Design the top sheet of a freezer cabinet whose walls are filled with polyurethane foam; 1,500 are needed a year. The side walls stand 1,110 mm apart over their outer faces and the back panel's outer face is 870 mm behind the door's sealing face; all three offer 20 mm flanges, folded inward, for the sheet to lie on. In front it meets a plastic frame 3 mm behind the sealing face, whose lip runs 21.5 mm below the sheet's top, and there the side walls' own front flanges already take up 20 mm at each end; a flat 850 × 560 × 20 mm insulation panel of 1.7 kg is glued underneath, and the top is wiped with water and 70% ethanol.

Three of the roof's four edges already have something to lie on, and that decides its shape. It is a flat 1,110 × 867 mm sheet with a single flange, 20 mm deep, folded down along the front, where the frame needs a steel face to lie against. The flange ends 1.5 mm above the frame's lip.

That flange is 1,068 mm long. It stops 21 mm short of each side, because the side walls' front flanges lie in the same plane; this leaves 1 mm between them. The other edges stay flat and are spot welded to the flanges below.

The material is 1 mm galvanised steel, laser-cut and folded, and powder coated after welding so that the cut edges are covered too. Foam and insulation panel support it from below. No hole is cut through the top, where cleaning water could run in to the foam, but its two front corners have to be sealed. The cut that shortens the flange also takes a strip of 21 × 2 mm from the top sheet at each side, and the innermost 1 mm of that notch lies past the side wall's flange, open to the foam. Its outermost 2 mm is open too: it lies over the side wall's corner, where the folds leave a hole of 2 × 2 mm that also opens to the side. Both notches, and the hole under each, are therefore filled flush with neutral-cure silicone once the frame is on, and it cures before the foam is poured. It is of the alkoxy type, since other silicones can crack the frame's polycarbonate.

CAD program (build123d, mm):

```python
"""Roof, drawn upside down: z = 0 is its top face, z points down into the cabinet and y to the front, from the sheet's middle."""

from build123d import *

WIDTH = 1110
DEPTH = 870
SKIN = 1
LAP = 20
FRAME_T = 3
Y = Vector(0, 1, 0)
Z = Vector(0, 0, 1)
BOTH = (-1, 1)
CUT = Mode.SUBTRACT


def block(x0, x1, y0, y1, z0, z1, mode=Mode.ADD):
    with Locations(((x0 + x1) / 2, (y0 + y1) / 2, (z0 + z1) / 2)):
        Box(abs(x1 - x0), abs(y1 - y0), abs(z1 - z0), mode=mode)


def bent(points, t, y0, y1, r=None):
    """Sheet bent to a section in x, z: the points follow one face, the metal lies to their left."""
    p = [Vector(*q) for q in points]
    n = [Z.cross(b - a).normalized() for a, b in zip(p, p[1:])]
    q = [c + (a + b) * (t / (1 + a.dot(b))) for c, a, b in zip(p, n[:1] + n, n + n[-1:])]
    with BuildPart() as sheet:
        with BuildSketch(Plane.XZ.offset(-y0)) as section:
            Polygon(*p, *q[::-1], align=None)
            for k in range(1, len(p) - 1):
                outside, inside = (p[k], q[k]) if n[k - 1].cross(n[k]).Z > 0 else (q[k], p[k])
                fillet(section.vertices().sort_by_distance(inside)[0], r or t)
                fillet(section.vertices().sort_by_distance(outside)[0], (r or t) + t)
        extrude(amount=y1 - y0, dir=Y)
    return sheet.part


def pan(w, d, t, walls, lips=(0, 0, 0, 0)):
    """A folded pan. Walls toward +x, +y, -x, -y (negative: folded down); lips turn in (negative: out)."""
    edge = (w / 2, d / 2) * 2
    flat = [e - 2 * t * bool(h) for e, h in zip(edge, walls)]
    with BuildPart() as sheet:
        block(-flat[2], flat[0], -flat[3], flat[1], 0, t)
        for k, (e, wall, lip) in enumerate(zip(edge, walls, lips)):
            if not wall:
                continue
            h, beside = abs(wall), ((k - 1) % 4, (k + 1) % 4)
            a, b = (flat[j] for j in beside)
            ear_a, ear_b = (flat[j] + 0.85 * t * (walls[j] * wall > 0) for j in beside)  # ears close the corners
            lip_a, lip_b = (edge[j] - 2 * h if k % 2 and lips[j] > 0 else flat[j] for j in beside)  # lips stop short for the punch
            with Locations(Rot(0, 0, 90 * k) * (Pos() if wall > 0 else Pos(0, 0, t) * Rot(180, 0, 0))):
                add(bent([(e - 3 * t, 0), (e, 0), (e, 3 * t)], t, -a, b))
                block(e - t, e, -ear_a, ear_b, 2 * t, h - 2 * t * bool(lip))
                if lip:
                    top = h if lip > 0 else h - t
                    add(bent([(e, h - 3 * t), (e, top), (e - lip, top)], t, -lip_a, lip_b))
    return sheet.part


def clear_laps(w, d, sides):
    """Shortens flanges, and cuts away the sheet at their bends, so that they pass between those of the side walls."""
    for s in BOTH:
        for k in sides:
            block(s * w / 2, s * (w / 2 - LAP - 1), k * d / 2, k * (d / 2 - 2 * SKIN), 0, LAP, CUT)


LID_D = DEPTH - FRAME_T

with BuildPart() as roof:
    add(pan(WIDTH, LID_D, SKIN, (0, LAP, 0, 0)))
    clear_laps(WIDTH, LID_D, [1])  # silicone fills the notches that this leaves in the top

result = roof.part
```
